Design the nose of a throwable robot's hull: it seals the front opening to IP67 and carries a thermal camera, a microphone, a pressure vent and two antennas. Coordinates are from the hull's centre at axle height, x aft, in mm: the hull's face is at x −98, with a window y ±52, z ±17, R4, a gasket recess y ±56, z ±24.8, lugs that stand forward from y ±57 outward, and M2.5 threads at y ±23.7 and ±52.5, z ±21. The camera, 26 square, seats at x −96 on the centre line, its 14 mm lens reaching x −103.8 behind a 20 x 2 window under a bezel with M2 screws at y ±15.5, z ±8.5, and its holder's M2.5 screws are at y ±17.2; microphone (9.7 across) and two membranes (7), one in front of it and one for the vent, go in from behind, M6 antenna studs, 7 long, stand upright at x −106.3, y ±46.5, and the tracks, 154 apart, lead at x −147; 200 a year.

Window, microphone, vent and antennas need sealed seats at set distances from the hull's face, so the module is one milled piece of 6061-T6, anodised. Walls and steps meet the tracks first, 34 mm ahead of it, so for them the plate between the blocks can be 2 mm thick. A post or stone that fits in the 154 mm between the tracks strikes the module itself. The pods and the bezel stand 9 to 13 mm ahead of the plate and stop a blunt one that meets them. But the plate reaches 13 mm above and below the bezel, and a sharp one, or a blunt one that strikes there, can dent the plate and open its seal, so throw the robot nose first onto both kinds before the 2 mm is settled.

A 2 mm spigot locates it in the hull's window with 0.1 mm of play a side, and the plate covers the gasket's recess and clears the hull's lugs by 0.2 mm a side.

The central block ends at x −106.3. That puts the window's inner face 0.5 mm ahead of the lens. The window's seat is 22.4 mm across, which leaves 1.2 mm for a 1.5 mm O-ring round the glass.

Two pods carry the rest. Microphone and vent sit in 9.8 mm pockets behind 1.5 mm holes, so twigs thicker than that can't reach them. A membrane on the floor of each pocket covers the hole and keeps water out, since the microphone itself isn't sealed. The antennas screw into 6 mm of metal above hollow rooms, through which their leads run back into the hull. Those rooms leave 2 mm of wall in front.

The model, in FreeCAD:

```python
"""Front module."""

import math
import FreeCAD as App
import Part
from FreeCAD import Vector

SIDES = (-1, 1)
PITCH = {2: 0.4, 2.5: 0.45, 3: 0.5, 4: 0.7, 5: 0.8, 6: 1, 8: 0.75, 12: 1, 16: 1}  # fine from M8 up
CLEAR = {2: 2.4, 2.5: 2.7, 3: 3.4}  # M2.5 close, so that the O-ring under a sealing screw's head has a seat
THREAD = 5.3  # depth of the blind M2.5 threads
CORD = 1.5
CORD_ROOM = 1.2
LEAD_IN, RING_LEAD_IN, RING_LEAD_ANGLE = 0.4, 0.45, 30  # widths of a plain lead-in and of the slender one that an O-ring slides over
RING_LEAD_DEPTH = RING_LEAD_IN / math.tan(math.radians(RING_LEAD_ANGLE))
SLIP = 0.1  # play round a spigot, a side
NOSE = -98
WINDOW_R = 4
FRONT_WINDOW = (-52, 52, -17, 17)
FRONT_SCREWS = [(s * y, t * 21) for y in (23.7, 52.5) for s in SIDES for t in SIDES]
FRONT_PLATE, FRONT_PLATE_X = (-56.8, 56.8, -25.6, 25.6), -100
BEZEL = (39, 25)
BLOCK_R = 3.2
BEZEL_SCREWS = [(s * 15.5, t * 8.5) for s in SIDES for t in SIDES]
PANE_D = 20
PANE_T = 2
PANE_RING = 16
PANE_FLOAT = 0.2
LENS_BORE = 14.2
BEZEL_THREAD = 5.6
PANE_SEAT, RING_SEAT = PANE_D + 2 * CORD_ROOM, PANE_RING + 2 * CORD + 0.2
FRONT_EYE_X = -106.3
SPIGOT_H, FRONT_SPIGOT_WALL = 2, 1.4
POD_Y, POD_Z, EAR_X, POD_X = (28, 40.5, 53.2), (-6.5, 11), -110.3, -113
MIC_Y = 34.2
MIC_SEAT = 9.8
MIC_FLOOR = -108.5
SOUND_HOLE = 1.5
ANTENNA_X = -106.3
ANTENNA_Y = 46.5
POD_ROOM, POD_FLOOR = (41.5, 50.5, -5, 5), -111
CRADLE_Y = 17.2


def grown(rect, by):
    return rect[0] - by, rect[1] + by, rect[2] - by, rect[3] + by


def about(centre, size):
    return centre[0] - size[0] / 2, centre[0] + size[0] / 2, centre[1] - size[1] / 2, centre[1] + size[1] / 2


def both_sides(y0, y1, z0, z1):
    return [(-y1, -y0, z0, z1), (y0, y1, z0, z1)]


def blocks(x0, x1, spans, r):
    """Blocks from x0 up to x1, with corners of radius r."""
    solids = []
    for y0, y1, z0, z1 in spans:
        box = Part.makeBox(x1 - x0, y1 - y0, z1 - z0, Vector(x0, y0, z0))
        corners = [e for e in box.Edges if e.BoundBox.XLength > e.Length / 2]
        solids.append(box.makeFillet(r, corners))
    return solids


def drill(spots, way, d, depth):
    return [Part.makeCylinder(d / 2, depth, Vector(*spot), Vector(*way)) for spot in spots]


def tap(spots, way, size, depth):
    """Blind threads, drilled two pitches deeper."""
    return drill(spots, way, size, depth) + drill(spots, way, size - PITCH[size], depth + 2 * PITCH[size])


def ring_mouth(spots, way, d):
    """The lead-in of a bore that an O-ring or a lip seal enters."""
    return [Part.makeCone(d / 2 + RING_LEAD_IN, d / 2, RING_LEAD_DEPTH, Vector(*spot), Vector(*way)) for spot in spots]


def on_x(x, points):
    return [(x, y, z) for y, z in points]


def bezel_spots(x, centre):
    return on_x(x, [(centre[0] + u, centre[1] + v) for u, v in BEZEL_SCREWS])


def eye(x, centre, way):
    """The seats of a window, its seal and its cushion, the lens bore and the bezel's threads."""
    cuts = drill(on_x(x, [centre]), way, PANE_SEAT, PANE_T + PANE_FLOAT)
    cuts += ring_mouth(on_x(x, [centre]), way, PANE_SEAT)
    cuts += drill(on_x(x, [centre]), way, RING_SEAT, PANE_T + CORD_ROOM)
    cuts += drill(on_x(x, [centre]), way, LENS_BORE, 11)
    cuts += tap(bezel_spots(x, centre), way, 2, BEZEL_THREAD)
    return cuts


FRONT_SPIGOT = grown(FRONT_WINDOW, -SLIP)
FRONT_RELIEFS = both_sides(22, FRONT_SPIGOT[1] - FRONT_SPIGOT_WALL, FRONT_SPIGOT[2] + FRONT_SPIGOT_WALL, FRONT_SPIGOT[3] - FRONT_SPIGOT_WALL)
CORE_SEAT = NOSE + SPIGOT_H
CRADLE_SPOTS = [(CORE_SEAT, s * CRADLE_Y, 0) for s in SIDES]
MIC_SPOTS = [(s * MIC_Y, 0) for s in SIDES]
ANTENNA_SPOTS = [(ANTENNA_X, s * ANTENNA_Y, POD_Z[1]) for s in SIDES]

plate = blocks(FRONT_PLATE_X, NOSE, [FRONT_PLATE], BLOCK_R)[0]
bosses = blocks(FRONT_EYE_X, NOSE, [about((0, 0), BEZEL)], BLOCK_R)
bosses += blocks(EAR_X, NOSE, both_sides(POD_Y[0], POD_Y[2], *POD_Z), 1)
bosses += blocks(POD_X, NOSE, both_sides(*POD_Y[1:], *POD_Z), 1)
spigot = blocks(NOSE, CORE_SEAT, [FRONT_SPIGOT], WINDOW_R)[0]
spigot = spigot.makeChamfer(LEAD_IN, [e for e in spigot.Edges if e.CenterOfMass.x > CORE_SEAT - 0.01])
front = plate.multiFuse(bosses + [spigot]).removeSplitter()

cuts = blocks(NOSE, CORE_SEAT, FRONT_RELIEFS, BLOCK_R)
cuts += blocks(POD_FLOOR, NOSE, both_sides(*POD_ROOM), BLOCK_R)
cuts += drill(on_x(NOSE, MIC_SPOTS), (-1, 0, 0), MIC_SEAT, NOSE - MIC_FLOOR)  # left: microphone; right: vent
cuts += drill(on_x(NOSE, MIC_SPOTS), (-1, 0, 0), SOUND_HOLE, NOSE - EAR_X)
cuts += eye(FRONT_EYE_X, (0, 0), (1, 0, 0))
cuts += tap(CRADLE_SPOTS, (-1, 0, 0), 2.5, THREAD)
cuts += drill(ANTENNA_SPOTS, (0, 0, -1), 6, POD_Z[1] - POD_ROOM[3] + 2)
cuts += drill(on_x(NOSE, FRONT_SCREWS), (-1, 0, 0), CLEAR[2.5], NOSE - FRONT_PLATE_X)
for tool in cuts:
    front = front.cut(tool)

result = front.removeSplitter()
Part.show(result)
```
